Closes a small four-stage toy gearbox and holds the outer ends of its shafts.

- Datum: the case's open face, z = 0, outward positive; u runs from the output axis toward the motor, mm.
- Case outline: 9.65 radius round u 0 to 30, 5 radius to u 40, with 3.1 radius screw lobes at u −11.8 and 47 for 2.6 screws.
- Steel pins, 2 diameter, at u 30, 20 and 10. They end at z −2.3, −1.1 and +1.0. The gears on them end at z −7.9, −5.8 and −0.4.
- Output hub: 8 diameter, turning at u 0, and passing out through the lid.
- Outside, an 18 mm cup turns round u 0 from z 2.6 outward. End play, 0.2 in the hub and 0.2 between hub and cup, can bring it in to z 2.2.
- The last gear mesh, between u 10 and u 0, carries up to 35 N.
- Greased, indoor; 100,000 a year.

Pins that end at three depths would need three lengths of support. I mould them into one ABS plate, 1.5 mm thick, with the case's outline.

Collars of 3.9 mm reach down to 0.15 mm above each gear. They hold the pins in 2.05 mm bores and also limit the gears' end play, so no washers are needed. The lid meets the pins one after another, from u 30 to u 10, and a 45° lead-in at each bore helps it find them.

The pin at u 10 ends above the joint face. Its collar therefore passes through the plate and stands 0.3 mm proud, which leaves 0.8 mm under the turning cup, and 0.4 mm once hub and cup have taken up their end play. That is why the collar's roof over the pin is only 0.6 mm thick: with 1.0 mm it would stand 0.7 mm proud, and the cup could rub on it.

The output hub runs in a plain 8.2 mm hole. The two screws sit at the ends of the outline, clear of the gears, through 2.7 mm holes.

The part in CadQuery (millimetres):

```python
"""Gear lid."""

import math
import cadquery as cq

CORE_DRAFT = 0.6
PLAY = 0.2
SCREW_D = 2.6
MODULE, PINION_TEETH, WHEEL_TEETH, STAGES = 0.5, 10, 30, 4
CENTRES = MODULE * (PINION_TEETH + WHEEL_TEETH) / 2
GEAR_FACES, GEAR_GAP, GEAR_Z = (1.7, 1.7, 2.4, 5.4), 0.4, 2.5  # the wheels widen with their torque
GEAR_LEVELS = [GEAR_Z + sum(GEAR_FACES[:k]) + k * GEAR_GAP for k in range(STAGES)]
GEAR_PIN_D, GEAR_PIN_L, GEAR_PIN_IN = 2, 12, 2.4
CASE_FLOOR = 2
CASE_H = 15.3
CASE_R = 9.65
CASE_NOSE_R = 5
LID_T = 1.5
CASE_SCREWS = (-11.8, 47)
OUTPUT_HUB_D = 8


def slope(angle):
    return math.tan(math.radians(angle))


def peg(at, d, length, draft=0.0):
    """A round feature of diameter d at its start, which widens along its way by the draft."""
    if draft:
        return cq.Solid.makeCone(d / 2, d / 2 + length * slope(draft), length, cq.Vector(*at))
    return cq.Solid.makeCylinder(d / 2, length, cq.Vector(*at))


def gear_length(k):
    """A compound gear's pinion spans the next wheel. The first gear is the same piece as the second."""
    k = max(k, 1)
    return GEAR_FACES[k] + GEAR_GAP + GEAR_FACES[k + 1] + GEAR_GAP * (k < 2)


def gear_seats():
    """For each compound gear: its place along the case, and the heights of its underside, its top and its pin's foot."""
    return [((STAGES - 1 - k) * CENTRES, z, z + gear_length(k), max(z - GEAR_PIN_IN, CASE_FLOOR / 2)) for k, z in enumerate(GEAR_LEVELS[:-1])]


def case_plate(thickness):
    """Round the gears, and narrower round the pinion."""
    return (
        cq.Workplane("XY")
        .moveTo((STAGES - 1) * CENTRES / 2, 0)
        .slot2D((STAGES - 1) * CENTRES + 2 * CASE_R, 2 * CASE_R)
        .extrude(thickness)
        .union(
            cq.Workplane("XY")
            .moveTo((STAGES - 0.5) * CENTRES, 0)
            .slot2D(CENTRES + 2 * CASE_NOSE_R, 2 * CASE_NOSE_R)
            .extrude(thickness)
        )
        .union(cq.Workplane("XY").pushPoints([(u, 0) for u in CASE_SCREWS]).circle(3.1).extrude(thickness))
        .edges("|Z")
        .filter(lambda e: 0.1 < abs(e.Center().y) < CASE_R - 0.1 and abs(e.Center().x - STAGES * CENTRES) > 0.1)
        .fillet(1)
    )


part = case_plate(LID_T)
for u, _, top, foot in gear_seats():
    face, pin_top = top + 0.15 - CASE_H, foot + GEAR_PIN_L + PLAY - CASE_H
    part = part.union(peg((u, 0, face), 3.9, max(pin_top + 0.6, LID_T / 2) - face, CORE_DRAFT * (pin_top < 0)))  # the thin roof over the last pin stays clear of the turning cup
    part = part.cut(peg((u, 0, face), GEAR_PIN_D + 0.05, pin_top - face))
    part = part.cut(peg((u, 0, face), GEAR_PIN_D + 0.5, 0.3, -45))
part = part.cut(cq.Workplane("XY").pushPoints([(u, 0) for u in CASE_SCREWS]).circle((SCREW_D + 0.1) / 2).extrude(LID_T))
part = part.cut(cq.Workplane("XY").circle((OUTPUT_HUB_D + PLAY) / 2).extrude(LID_T))

result = part
```
